The part is the axle of a driven wheel on a field robot. Zero is the inboard face of the inner bearing, counting outward. Two bearings of 25 mm bore and 15 width sit at 0 to 15 and 28 to 43; their inner rings are 33.6 mm across. A rubber seal's lip runs on the axle between 43 and 50. Inboard, a gearbox's hollow output of 20 mm bore, with a 6 mm keyway, spans −53 to −2.5. Outboard, the wheel hub has the same bore and keyway from 53 to 99, and is drawn on by a centre bolt. The wheel's load acts at 75: 1,210 N upward with bumps, 304 N fore or aft, and 70 N m of peak torque. Another 136 N pushes sideways at the ground, 230 below the axis. Mud and water reach the seal. The yearly need is 40.

Rust under the lip would soon wear the seal, so I choose 420 stainless. The axle is turned from both ends, its keyseats and thread are cut, and it is hardened to about 50 HRC, because soft 420 rusts sooner and grit under the lip would groove it; then the bearing seats are ground in one holding, and both ends true to them, because hardening warps the axle and the ends have only 0.02 mm of play in their bores.

A collar 31 mm across and 13 long spaces the bearings and stays below their rings' edge. The seats are 25.01, a press fit, because the inner rings turn under a standing load. The outer seat runs on to 53, under the seal, and ends in the shoulder that the hub is drawn against. The axle stops at 98.5, half a millimetre inside the hub, so the M8 bolt clamps the hub and not the axle's end.

Both ends are 20 mm with keys 6 × 40. At 70 N m a key presses 7,000 N / (34 × 2.5) = 82 MPa. Where the hub's keyseat begins, bending and torque together give about 121 MPa, before any notch effect.

CAD program (CadQuery, mm):

```python
"""Drive axle. z runs outward along it; the brief's zero, the inner bearing's inboard face, is at z = 25."""

import cadquery as cq

LEAD_IN = 0.5
KEY_TIGHT = 0.03
AXLE = [(19.98, -23, 25), (25.01, 25, 40), (31, 40, 53), (25.01, 53, 78), (19.98, 78, 123.5)]  # bearing seats k6
AXLE_KEY, AXLE_KEYS = (6, 40, 3.5), (-0.5, 100.5)  # DIN 6885: width, length, depth; middles; 82 MPa at 70 N m
HUB_BORE = 20


def stepped(steps):
    """The (r, z) line of a row of (diameter, from, to) steps, with a lead-in on each outer corner."""
    line = []
    for k, (d, z0, z1) in enumerate(steps):
        r, c = d / 2, LEAD_IN
        before = k == 0 or d - steps[k - 1][0] > 4 * c
        after = k == len(steps) - 1 or d - steps[k + 1][0] > 4 * c
        line += [(r - c, z0), (r, z0 + c)] if before else [(r, z0)]
        line += [(r, z1 - c), (r - c, z1)] if after else [(r, z1)]
    return line


def keyseats(key, middles, shaft_d):
    """The cutter for keyseats on the +x side of a shaft along z."""
    return (
        cq.Workplane("YZ", origin=(shaft_d / 2 - key[2], 0, 0))
        .pushPoints([(0, at) for at in middles])
        .slot2D(key[1], key[0] - KEY_TIGHT, 90)
        .extrude(key[0])
    )


axle = (
    cq.Workplane("XZ")
    .polyline(stepped(AXLE) + [(0, AXLE[-1][2]), (0, AXLE[0][1])])
    .close()
    .revolve(360, (0, 0, 0), (0, 1, 0))
    .cut(keyseats(AXLE_KEY, AXLE_KEYS, HUB_BORE))
    .faces(">Z")
    .workplane(origin=(0, 0, AXLE[-1][2]))
    .hole(8, 17)
)

result = axle
```
